Please design the hub that carries the rubber tyre of a robot vacuum's drive wheel. Positions are in mm from the tyre's mid-plane, positive outboard.

The tyre is 65 across and 17 wide, with a bore of 55.4; its inner face can be moulded to suit yours. It must neither turn on the hub nor slide off. The steel axle ends in a hexagon, 6.5 across flats, from -4.3 to 4, with an M3 thread in its end. Round it the gear case has a fixed boss, 16 across, from the case's face at -10 to the bush's flange at -4.6. Hair must be kept from winding into that bush. A fixed wall stands outboard at 10.8.

One wheel may carry 27 N, and a jam puts 0.55 N m through it. The robot has two wheels, so 100,000 hubs a year.

The hub has to hold a hexagon tightly under reversing torque, so I use PA6-GF30, moulded. The mould parts at the middle of the rim.

The rim is 56 mm across, which stretches the tyre by 0.3 on the radius. Each half of the rim has six keys, 0.9 high and 4 wide, and those of one half lie between those of the other. Their inner ends face opposite ways, so the tyre can't slide off either side. At 28 mm radius, 0.55 N m is only 20 N shared among them.

A 2.4 mm web joins rim and boss, with six ribs outboard. The hexagonal socket is 8.2 long and tapers from 6.69 to 6.52, so it tightens toward the axle's end. A 2 mm floor there takes the screw.

Inboard, a sleeve of bore 17.2 overlaps the fixed boss to -9.3. Hair has to pass a 0.6 mm gap and turn back to reach the bush.

The model, in CadQuery:

```python
"""Wheel hub. z = 0 is the middle of the tread, +z outboard."""

import math
import cadquery as cq

DRAFT = 0.6
THIN = 2
CORNER, SMALL_CORNER = 1.2, 0.6  # radii of inside corners: between walls, and at ribs, bosses and where a part passes close
SIDES = (-1, 1)  # inboard, outboard
BUSH_Z = 13.4
BUSH_BOSS = 16
BUSH_L = 8
HEX_AF, HEX_BOSS = 6.5, 11
AXLE_HEX = BUSH_Z + BUSH_L + 0.3
AXLE_END = 30
AXLE_SCREW = 3
TRACK = 234
WHEEL_W = 17
HUB_D = 56
TYRE_KEYS = 6
TYRE_KEY = (0.9, 4)
ARM_X = 91


def taper(height, draft=DRAFT):
    """What the draft takes off a side over a height."""
    return height * math.tan(math.radians(draft))


def disc(d, z0, z1):
    """A disc from z0 to z1, narrowing by the draft on its way."""
    height = abs(z1 - z0)
    direction = cq.Vector(0, 0, 1 if z1 > z0 else -1)
    return cq.Workplane(
        obj=cq.Solid.makeCone(d / 2, d / 2 - taper(height), height, cq.Vector(0, 0, z0), direction)
    )


def rooted(d, z0, z1, r=CORNER):
    """A round pad whose root is rounded into the wall that it stands on."""
    ground = cq.Workplane("XY").box(HUB_D, HUB_D, abs(z1 - z0)).translate((0, 0, z0 - (z1 - z0) / 2))
    return (
        ground.union(disc(d, z0, z1))
        .edges("%CIRCLE")
        .filter(lambda edge: abs(edge.Center().z - z0) < 1e-3)
        .fillet(r)
        .cut(ground)
    )


def basin(d, z0, z1, r=CORNER):
    """A round pocket whose walls are rounded into its floor."""
    return disc(d, z0, z1).faces(">Z" if z1 > z0 else "<Z").edges().fillet(r)


def tyre_keys(s):
    """The keys on one half of the rim. Those of the other half lie between them, so the tyre can neither turn nor slide off."""
    high, wide = TYRE_KEY
    return (
        cq.Workplane(cq.Plane((0, 0, 0), (1, 0, 0), (0, 0, s)))
        .polarArray((HUB_D + high - 1) / 2, 180 / TYRE_KEYS if s > 0 else 0, 360, TYRE_KEYS)
        .rect(high + 1, wide)
        .extrude(WHEEL_W / 2, taper=DRAFT)
    )


half, web = WHEEL_W / 2, (-0.8, 1.6)
mouth, seat = (ARM_X + z - TRACK / 2 for z in (AXLE_HEX + 0.1, AXLE_END))

hub = disc(HUB_D, 0, -half).union(disc(HUB_D, 0, half))
for s in SIDES:
    hub = hub.union(tyre_keys(s))
for s, face in zip(SIDES, web):
    hub = hub.cut(basin(HUB_D - 4.2, s * half, face))

rib_start, rib_end = 4.5, HUB_D / 2 - 1.5
ribs = (
    cq.Workplane("XY", origin=(0, 0, web[1]))
    .polarArray((rib_start + rib_end) / 2, 0, 360, TYRE_KEYS)
    .rect(rib_end - rib_start, 1.6)
    .extrude(seat + THIN - 0.5 - web[1], taper=DRAFT)
)
hexagon = (
    cq.Workplane("XY", origin=(0, 0, mouth))
    .polygon(6, (HEX_AF + 2 * taper(seat - mouth) + 0.02) / math.cos(math.radians(30)))
    .extrude(seat - mouth, taper=DRAFT)
)
screw_hole = cq.Workplane("XY", origin=(0, 0, seat)).circle((AXLE_SCREW + 0.2) / 2).extrude(THIN)

hub = (
    hub.union(ribs)
    .union(rooted(HEX_BOSS + 0.6, web[1], seat + THIN))
    .union(rooted(BUSH_BOSS + 4.4, web[0], -half - 0.8))  # hair labyrinth round the bush
    .cut(basin(BUSH_BOSS + 1.2, -half - 0.8, web[0], SMALL_CORNER))
    .union(rooted(HEX_BOSS + 0.6, web[0], mouth, SMALL_CORNER))
    .cut(hexagon)
    .cut(screw_hole)
)

result = hub
```
